- Job: holds the horizontal beam of a dispensing robot upright on its moving foot.
- Datum: lower left corner of the face that meets the beam; x right, z up.
- Beam, in front: M8 threads at x = 75, 135, 235, 335, 435, 535 and 715, each at z = 54 and 154. Two 6 mm pins stand 6 proud at x = 105 and 675, z = 54, and must locate it.
- Foot, below: a ledge at z = 0, 730 long and 20 deep, behind a 9 mm shoulder in line with the beam's back. M8 screws come up 10 behind the shoulder, at x = 35 and every 110 to 695.
- Cable shelf, above: rests at z = 187. M5 screws come down at x = 105, 305, 505 and 705, also 10 behind the beam's back.
- Load: beam and head, 41 kg. At full reach they put 190 N m in the plane of the beam's back and tip forward with about 40 N m.
- Indoors; 100 a year.

The beam needs a flat, upright face that doesn't give in its own plane. A plain plate on edge does this: 730 x 187 x 20 mm in 6061-T6. Through a pair of screw holes its section modulus is still about 100,000 mm³, so 190 N m makes only 2 MPa. Flatness matters more than strength, so both faces are milled.

The fourteen M8 holes are counterbored from the back and leave 9 mm under each head. M8 x 20 screws then reach 11 mm into the beam, and their heads stay below the surface.

One pin enters a round hole and the other a slot that points at the first. The pair sets the beam's angle without fighting over the distance between pins.

The lower edge has seven M8 threads, 20 deep, and the upper edge four M5 threads, 12 deep. All lie in the middle of the thickness and are tapped in a jig. The foot's shoulder backs the lower edge against forward tipping.

CAD program (build123d, mm):

```python
"""Bracket back. The brief's datum lies at x = 0, y = -20, z = 21 here; x runs right, z up, and y away from the beam."""

import itertools
from types import SimpleNamespace as Sizes
from build123d import *

def pair(half, middle=0):
    return [middle - half, middle + half]


def row(first, pitch, count):
    return [first + k * pitch for k in range(count)]


PX, NX, PY, NY, PZ, NZ = (1, 0, 0), (-1, 0, 0), (0, 1, 0), (0, -1, 0), (0, 0, 1), (0, 0, -1)
PITCH = {3: 0.5, 4: 0.7, 5: 0.8, 6: 1, 8: 1.25}  # ISO metric coarse
CORE = {3: 2.5, 4: 3.3, 5: 4.2, 6: 5, 8: 6.8}
CLEAR = {3: 3.4, 4: 4.5, 5: 5.5, 6: 6.6, 8: 9}  # ISO 273 medium
COUNTERBORE = {3: 6, 4: 8, 5: 10, 6: 11, 8: 14}
DOWEL = Sizes(d=6, length=16, tight=5.98, easy=6.02, slot=2, proud=6)
LEAD_IN = 0.5
TABLE = Sizes(width=1780, depth=1615, height=920, top=12, opening=(-430, 330, 150, 1110))
RISER = Sizes(height=100, flange=(160, 124), thick=8, tube=(120, 80), wall=4, corner=8, bolts=(134, 100), hole=10, drain=20, y=row(228, 395, 4))
GUIDE_20 = Sizes(name="20", width=20, height=17.5, waist=14.6, pitch=60, screw=5, hole=6, head=9.5, sink=8.5, top=30, gap=4.6,
                 block=44, long=77.5, steel=50.5, holes=(36, 32), deep=6, kn=17.8, rail_grams=2.21, block_grams=300)
GUIDE_15 = Sizes(name="15", width=15, height=15, waist=11, pitch=60, screw=4, hole=4.5, head=7.5, sink=5.3, top=28, gap=4.3,
                 block=34, long=61.4, steel=39.4, holes=(26, 26), deep=5, kn=11.4, rail_grams=1.45, block_grams=180)
SCREW_25 = Sizes(d=25, lead=50, nut=47, nut_long=57, flange=74, flange_thick=12, flats=56, circle=60, angle=30, bolt=6, end=17, end_long=24,
                 lock=(32, 14), groove=(19, 1.2), nut_grams=658)
SCREW_20 = Sizes(d=20, lead=40, nut=39, nut_long=50, flange=62, flange_thick=10, flats=46, circle=50, angle=30, bolt=5, end=12, end_long=18,
                 lock=(25, 11), groove=(14.3, 1), nut_grams=382)
BEARING_20 = Sizes(pair="7004", single="6004", bore=20, ring=27, outside=42, width=12, lip=36)
BEARING_15 = Sizes(pair="7002", single="6002", bore=15, ring=20.4, outside=32, width=9, lip=28)
MOTOR_800 = Sizes(watts=800, amps=5, torque=2.5, side=80, long=120, flange=8, pilot=70, circle=90, bolt=5, shaft=19, shaft_long=35, grams=2550, brake="")
MOTOR_400 = Sizes(watts=400, amps=2.8, torque=1.3, side=60, long=100, flange=7, pilot=50, circle=70, bolt=4, shaft=14, shaft_long=30, grams=1230, brake="")
PROUD = 0.3  # the fixed bearings stand so far out of their seat, so that the retainer bears on them alone
ENCODER_LONG = 24
BUFFER = Sizes(seat=6, squeeze=0.8)  # the urethane rings round the X and Y screws
SENSOR = Sizes(long=24, side=8, hole=-3, seat=4, eye=7, gap=1, trip=1)  # it trips so far past the end of the stroke
X = Sizes(
    name="X", frame=Plane((-595, TABLE.depth, TABLE.height + RISER.height), x_dir=NY, z_dir=PZ), on="base", moves="beam",
    length=1590, half=100, height=115, crown=360, cover=83, seam=25, shoulder=70, lip=86, skirt=84, cap=20, band=60, plate=(100, 42), socket=40,
    stroke=1000, carriage=250, wing=100, wing_holes=93, wing_x=row(-99, 66, 4), wing_screw=6, deck=117, at=675, cover_holes=28, cover_post=158,
    mount_y=RISER.bolts[0] / 2, mount_x=[TABLE.depth - y - d for y in RISER.y for d in pair(RISER.bolts[1] / 2)],
    guide=GUIDE_20, screw=SCREW_25, bearing=BEARING_20, motor=MOTOR_800,
    floor=14, duct_mouth=16, channel=45, seat=36, ridge=83, rails=62, rail_long=1360, rail_screw=20, blocks=80, axis=56, arch=(39, 88), back=(62, 102),
    motor_at=150, mount=16, mount_foot=56, coupling=44, hub=17, bearing_at=236, housing=44, floating=44, boss=33, foot=14, foot_screw=25, bolt=6, bolts=38.5,
    wing_pin=55, retainer=20, buffer=(48, 28, 46), overtravel=46, bracket=(56, 76), bracket_holes=([26, 46], 31))
Y = Sizes(
    name="Y", frame=Plane((-678, 1055, 1262), x_dir=PX, z_dir=NY), on="beam", moves="head",
    length=1205, half=80, height=92, crown=290, cover=68, seam=22, shoulder=60, lip=70, skirt=72, cap=17, band=48, plate=(80, 32), socket=38,
    stroke=800, carriage=140, wing=93, wing_holes=86, wing_screw=5, deck=95, at=625, cover_holes=21, cover_post=199,
    wing_x=pair(63) + pair(48),  # the inner screws stand clear of the tool plate, for a straight driver
    mount_y=50, mount_x=[38, *row(98, 100, 5), 678], spare_x=row(878, 100, 4), clamp_x=875,
    dowels_x=[68, 638],
    guide=GUIDE_15, screw=SCREW_20, bearing=BEARING_15, motor=MOTOR_400,
    floor=12, duct_mouth=8, channel=36, seat=29, ridge=64, rails=50, rail_long=995, rail_screw=16, blocks=38, axis=45, arch=(31, 70), back=(50, 82),
    motor_at=120, mount=16, mount_foot=46, coupling=32, hub=13, bearing_at=192, housing=36, floating=28, boss=26, foot=10, foot_screw=20, bolt=5, bolts=30.5,
    wing_pin=40, retainer=16, buffer=(40, 23, 28), overtravel=22, bracket=(48, 60), bracket_holes=([23, 40], 25))
MODULE = Sizes(strip=26, relief=1, sole=12, wall=6, rim=7, kerb=3, duct=(16, 6), duct_lip=2, skin=2.5, port=6, gap=2, end_screw=7, lug=(14, 12, 10), dowels=20, sensors=24,
               corner=7, post=14, nose=14, label=(60, 14), cap_grip=12, cover_grip=3, arch_grip=6, plate=1)  # grip: the thickness under a screw's head
for m in (X, Y):
    m.pad = m.height - 6  # underside of the cover's screw ribs
    m.block_top = m.seat + m.guide.top
    m.wing_z = (m.shoulder + MODULE.gap, m.skirt - MODULE.gap)
    m.reach = m.buffer[2] - BUFFER.seat + m.overtravel + m.bracket[0] / 2  # from a housing to the carriage's middle at the end of the stroke
    m.first = m.bearing_at + m.housing + m.reach + m.screw.flange_thick
    m.middle = m.first + m.stroke / 2
    m.floating_at = m.first + m.stroke + m.reach
    m.thread = (m.bearing_at - PROUD + 2 * m.bearing.width, m.floating_at + m.floating - m.bearing.width - 4)
    m.journal_at = m.bearing_at - m.screw.lock[1] - 2
    m.coupling_x = (m.motor_at + m.mount + 2, m.journal_at - 2)
    m.pin_seat = m.wing_z[0] + m.wing_pin - m.deck + 1
    m.housing_top = m.arch[1] - MODULE.gap  # the carriage runs on over both housings
    m.nose_top = m.pad - MODULE.lug[2] - 1  # and its ends under the lugs of the cap
    m.feet = [(m.motor_at + m.mount, m.motor_at + m.mount_foot), (m.bearing_at, m.bearing_at + m.housing), (m.floating_at, m.floating_at + m.floating)]
    m.earth = Plane((m.motor_at - m.motor.long + ENCODER_LONG / 2, 9 - m.channel, m.floor), x_dir=NX, z_dir=PZ).location
    m.bracket_low = m.floor + SENSOR.side + SENSOR.gap
    m.ports = [MODULE.relief + MODULE.port, m.shoulder - MODULE.port]
    m.cover_x = [MODULE.end_screw, m.cover_post, m.length - MODULE.end_screw]
    m.sensor_x = pair((m.stroke + m.bracket[0]) / 2 + SENSOR.trip, m.middle - SENSOR.eye)
X_CENTRE, X_BASE = X.frame.origin.X, X.frame.origin.Z
Y_START, Y_BACK, Y_CENTRE = Y.frame.origin
BRACKET = Sizes(left=X_CENTRE - 120, foot_right=X_CENTRE + 120, right=15, front=812, ledge=985, blend=70, low=X_BASE + X.deck, thick=30,
                rebate=9, back=20, top=1345, bolts=row(-680, 110, 7), shelf_screws=row(-610, 200, 4), seat=20.5, sunk=9, grip=9)
REAR = Y_BACK + BRACKET.back


def spots(way, x, y, z):
    """A place at each combination of x, y and z, with its own z along way."""
    points = itertools.product(*(v if isinstance(v, (list, tuple)) else [v] for v in (x, y, z)))
    return [Plane(p, x_dir=PY if way[0] else PX, z_dir=way).location for p in points]


def block(xs, ys, zs, mode=Mode.ADD):
    with Locations((sum(xs) / 2, sum(ys) / 2, sum(zs) / 2)):
        Box(*(abs(b - a) for a, b in (xs, ys, zs)), mode=mode)


def boss(places, d, height, mode=Mode.ADD):
    with Locations(*places):
        Cylinder(d / 2, height, align=(Align.CENTER, Align.CENTER, Align.MIN), mode=mode)


def drill(places, d, depth):
    with Locations(*places):
        Cylinder(d / 2, depth, align=(Align.CENTER, Align.CENTER, Align.MAX), mode=Mode.SUBTRACT)


def sink(places, small, large):
    with Locations(*places):
        Cone(small / 2, large / 2, (large - small) / 2, align=(Align.CENTER, Align.CENTER, Align.MAX), mode=Mode.SUBTRACT)


def seat(places, d, depth):
    """A bored or reamed seat with its lead-in."""
    drill(places, d, depth)
    sink(places, d, d + 2 * LEAD_IN)


def dowel_seats(places, depth, size=DOWEL):
    """A hole for the first pin of a pair, and a slot that points at it for the second."""
    hole, slot = places
    seat([hole], size.easy, depth)
    mouth = Plane(slot.position, x_dir=hole.position - slot.position, z_dir=Plane(slot).z_dir)
    extrude(mouth * oblong(size.slot + size.easy, size.easy), amount=-depth, mode=Mode.SUBTRACT)


def oblong(long, wide):
    with BuildSketch() as sketch:
        SlotOverall(long, wide)
    return sketch.sketch


def tap_blind(places, d, depth):
    drill(places, d, depth)
    drill(places, CORE[d], depth + 3 * PITCH[d])


def counterbore(places, d, grip, above):
    """For a socket screw whose head bears at each place."""
    drill(places, CLEAR[d], grip)
    boss(places, COUNTERBORE[d], above, Mode.SUBTRACT)


def beam_spots(y):
    return spots(PY, [Y_START + x for x in Y.mount_x], y, pair(Y.mount_y, Y_CENTRE))


def within(frame, places):
    """Places of the product, seen from a piece that stands at frame."""
    return [frame.inverse() * p for p in places]


BRACKET_PLACE = Location((BRACKET.left, REAR, BRACKET.low))
BRACKET_LONG = BRACKET.right - BRACKET.left

low, top = BRACKET.thick - BRACKET.rebate, BRACKET.top - BRACKET.low
with BuildPart() as plate:
    block((0, BRACKET_LONG), (-BRACKET.back, 0), (low, top))
    counterbore(within(BRACKET_PLACE, beam_spots(Y_BACK + BRACKET.grip)), 8, BRACKET.grip, BRACKET.back)
    tap_blind(spots(NZ, [x - BRACKET.left for x in BRACKET.bolts], -BRACKET.back / 2, low), 8, 20)
    tap_blind(spots(PZ, [x - BRACKET.left for x in BRACKET.shelf_screws], -BRACKET.back / 2, top), 5, 12)
    dowel_seats(within(BRACKET_PLACE, [Y.frame.location * p for p in spots(PZ, Y.dowels_x, -Y.mount_y, 0)]), DOWEL.proud + 1)

result = plate.part
```
